Design the beam of a cantilevered arm that a small tower slides along. Datum: the lead screw's axis at the carriage's front face; x right, y back, z up.

At the root, the carriage has a socket 6 mm deep for a section 32 wide, z -14 to 10, with four M3 screws at x ±12.75, z -9 and 5. A 19 mm bearing stands at the socket's floor, and the beam must keep its outer ring in.

The 10 mm screw runs to y -370. Its nut hangs on an 18 mm wide tongue that comes from above, reaches z -9 and travels with the tower. An end cap plugs the tip, its face at y -384, with one M3 screw each side at y -378, z -3.5. A slide bar lies on each side, with M3 screws at y -348, -196 and -44, z -9 and 2.

The tower weighs 1.5 kg. Its probe pushes up with 40 N at y -342, x 54.

Because the tongue comes from above, the section has to be an open channel. A 19 mm groove clears it by 0.5 each side and leaves 6.5 mm walls; the 3 mm floor lies 2 mm under it.

Stiffness decides, not strength. With I about 20,300 mm⁴, 40 N bends the beam 40 × 342³ / (3 × 69,000 × 20,300) = 0.38 mm, at 9 MPa. Being open, it also twists about 0.4 degrees under the probe's 54 mm offset. That is the price of reaching the nut.

At the root the groove narrows to 16, so two shoulders close over the 19 mm bearing's ring, and the walls gain metal around the four M3 threads, 9 deep. The bars' M3 holes go through the walls.

The beam is milled from 6061-T6 flat bar, 390 long, held in a row of vises so that it stays straight; its side and end holes are drilled in a jig. Anodising protects it without the thickness of paint in the socket.

The part in CadQuery (millimetres):

```python
"""Arm channel."""

import cadquery as cq

BOTH = (-1, 1)
PITCH = {2.5: 0.45, 3: 0.5, 4: 0.7, 5: 0.8, 6: 1}
CLEAR = {2.5: 2.9, 3: 3.4, 4: 4.5, 5: 5.5, 6: 6.6}
SOCKET_DEPTH = 6
ROOT_SCREW_Z = (-9, 5)
CHANNEL_W, CHANNEL_Z, GROOVE_W, CHANNEL_FLOOR = 32, (-14, 10), 19, 3
GROOVE_NECK, GROOVE_R = 16, 7.5  # at its root the groove narrows, and shuts the bearing's outer ring in
BAR_Z = (-18, 11)
ARM_TIP = -384
BAR_MID = sum(BAR_Z) / 2
BAR_SCREW_Y, BAR_SCREW_PAIR, CAP_SCREW_Y = [ARM_TIP + 36 + k * 152 for k in range(3)], 11, ARM_TIP + 6


def block(width, y, z):
    return cq.Workplane(origin=(0, y[0], z[0])).box(width, y[1] - y[0], z[1] - z[0], centered=(True, False, False))


def drilled(plane, points, d, depth):
    return plane.pushPoints(points).circle(d / 2).extrude(depth)


def tapped(plane, points, d, depth):
    """A blind thread, with its core drilled two pitches deeper."""
    core = drilled(plane, points, d - PITCH[d], depth + 2 * PITCH[d])
    return drilled(plane, points, d, depth).union(core)


ROOT_AT = [(s * (CHANNEL_W + GROOVE_W) / 4, z) for s in BOTH for z in ROOT_SCREW_Z]
BAR_AT = [(y, BAR_MID + s * BAR_SCREW_PAIR / 2) for y in BAR_SCREW_Y for s in BOTH]
NOSE_AT = [(CAP_SCREW_Y, BAR_MID)]

groove_z = (CHANNEL_Z[0] + CHANNEL_FLOOR, CHANNEL_Z[1])
groove = block(GROOVE_W, (ARM_TIP, SOCKET_DEPTH), groove_z).edges("|Z and >Y").fillet(GROOVE_R)
neck = block(GROOVE_NECK, (0, SOCKET_DEPTH), groove_z)

side = cq.Workplane("YZ", origin=(-CHANNEL_W / 2, 0, 0))
root = cq.Workplane("XZ", origin=(0, SOCKET_DEPTH, 0))

result = (
    block(CHANNEL_W, (ARM_TIP, SOCKET_DEPTH), CHANNEL_Z)
    .cut(groove)
    .cut(neck)
    .cut(drilled(side, BAR_AT, 3, CHANNEL_W))
    .cut(drilled(side, NOSE_AT, CLEAR[3], CHANNEL_W))
    .cut(tapped(root, ROOT_AT, 3, 9))
)
```
